Fifty turns of a hand-cranked worm must turn the dividing head's spindle once, through this wheel. Datums are the spindle's axis and the wheel's mid-plane. The worm is hardened steel, single-start, right-hand, module 1.5, with a 25 mm pitch diameter. Its axis lies in the mid-plane, 50 mm below the spindle's; it swings down to free the spindle. The spindle is 42 mm in diameter, with a round-ended key 12 mm wide and 18 mm long, centred on the mid-plane and standing 3 mm proud. Spacers 50 mm across clamp the wheel at 10 mm either side. Work puts 20 N m on the spindle, and cranking against the brake 30 N m. The flanks should have 0.03 mm of play, reset as they wear. The room is closed and greased. 200 a year are needed.

A 50 mm centre distance and a 25 mm worm leave a 75 mm pitch diameter: 50 teeth of module 1.5. The work's torque puts 20/0.0375 = 533 N on them, and cranking against the brake 800 N.

Aluminium bronze runs well against hardened steel and bears high pressure. The teeth are hobbed straight across at the worm's lead angle, 3.4 degrees, so no hob of the worm's own size is needed. New flanks touch at a point, so they are run in until they bear on a band about 4 mm wide; pressure there is estimated at 400 MPa at 20 N m, still to be tested.

The rim is 16 mm wide. The hub stands 2 mm proud each side for the spacers and is 58 mm across, below the 71 mm tooth roots, so the hob runs out. At 30 N m the key presses with 30,000/21 = 1,430 N on 6 × 3 mm, about 80 MPa.

CAD program (FreeCAD, mm):

```python
"""Worm wheel. It is run in with its worm until the flanks bear on a band 4 wide; the play is then reset to 0.03."""

import FreeCAD as App
import Part
from FreeCAD import Vector
from math import atan, cos, degrees, pi, radians, sin, sqrt, tan

COLLAR_D = 58
WHEEL_BORE = 42
WHEEL_T = 20
WHEEL_KEY = (12, 8, 18, 5)
MAIN = (1.5, 50, 25)
MAIN_PLAY = 0.03
RIM_D, RIM_T = MAIN[0] * (MAIN[1] + 2), 16


def polar(r, angle):
    return Vector(r * cos(radians(angle)), r * sin(radians(angle)), 0)


def half_section(*corners):
    """The half section of a turned piece: (diameter, z) or (diameter, z, chamfer) at each corner."""
    at = [Vector(c[0] / 2, 0, c[1]) for c in corners]
    points = []
    for k, c in enumerate(corners):
        sides = (at[k - 1], at[(k + 1) % len(at)])
        points += [at[k] + (s - at[k]).normalize() * c[2] for s in sides] if len(c) > 2 else [at[k]]
    return Part.Face(Part.makePolygon(points + points[:1]))


def turned(*corners):
    """A half section revolved about z."""
    return half_section(*corners).revolve(Vector(0, 0, 0), Vector(0, 0, 1), 360)


def lead_angle(gear):
    return degrees(atan(gear[0] / gear[2]))


def wheel_teeth(gear, width, backlash):
    """Involute teeth, slanted to the worm's lead angle."""
    module, teeth, _ = gear
    pitch = module * teeth / 2
    base, root, tip = pitch * cos(radians(20)), pitch - 1.25 * module, pitch + module
    roll = lambda r: (t := sqrt(max((r / base) ** 2 - 1, 0))) - atan(t)
    half = lambda r: degrees((pi * module / 2 - backlash) / (2 * pitch) + roll(pitch) - roll(r))
    twist, step, edges = degrees(width * tan(radians(lead_angle(gear))) / pitch), 360 / teeth, []
    for k in range(teeth):
        a = k * step - twist / 2
        up, down = ([polar(r, a + side * half(r)) for r in (root, pitch, tip)] for side in (-1, 1))
        edges += [Part.Arc(*up).toShape(), Part.makeLine(up[2], down[2]), Part.Arc(*down[::-1]).toShape(),
                  Part.makeLine(down[0], polar(root, a + step - half(root)))]
    spine = Part.Wire([Part.makeLine(Vector(0, 0, 0), Vector(0, 0, width))])
    helix = Part.makeHelix(360 / twist * width, width, 1)
    sweep = Part.BRepOffsetAPI.MakePipeShell(spine)
    sweep.setAuxiliarySpine(helix, True, 0)
    sweep.add(Part.Wire(edges))
    sweep.build()
    sweep.makeSolid()
    return sweep.shape()


WHEEL_KEYWAY = WHEEL_BORE / 2 + 3.3


def wheel_blank():
    half, rim = WHEEL_T / 2, RIM_T / 2
    blank_d = RIM_D + 2  # stands proud of the teeth, which bring it down to RIM_D
    return turned((WHEEL_BORE, -half, 0.5), (COLLAR_D, -half), (COLLAR_D, -rim), (blank_d, -rim),
                  (blank_d, rim), (COLLAR_D, rim), (COLLAR_D, half), (WHEEL_BORE, half, 0.5))


teeth = wheel_teeth(MAIN, WHEEL_T, MAIN_PLAY).translated(Vector(0, 0, -WHEEL_T / 2))
wheel = wheel_blank().common(teeth)  # hobbed right across, with no throat
keyway = Part.makeBox(WHEEL_KEYWAY, WHEEL_KEY[0], 2 * WHEEL_T, Vector(0, -WHEEL_KEY[0] / 2, -WHEEL_T))

result = wheel.cut(keyway)
Part.show(result)
```
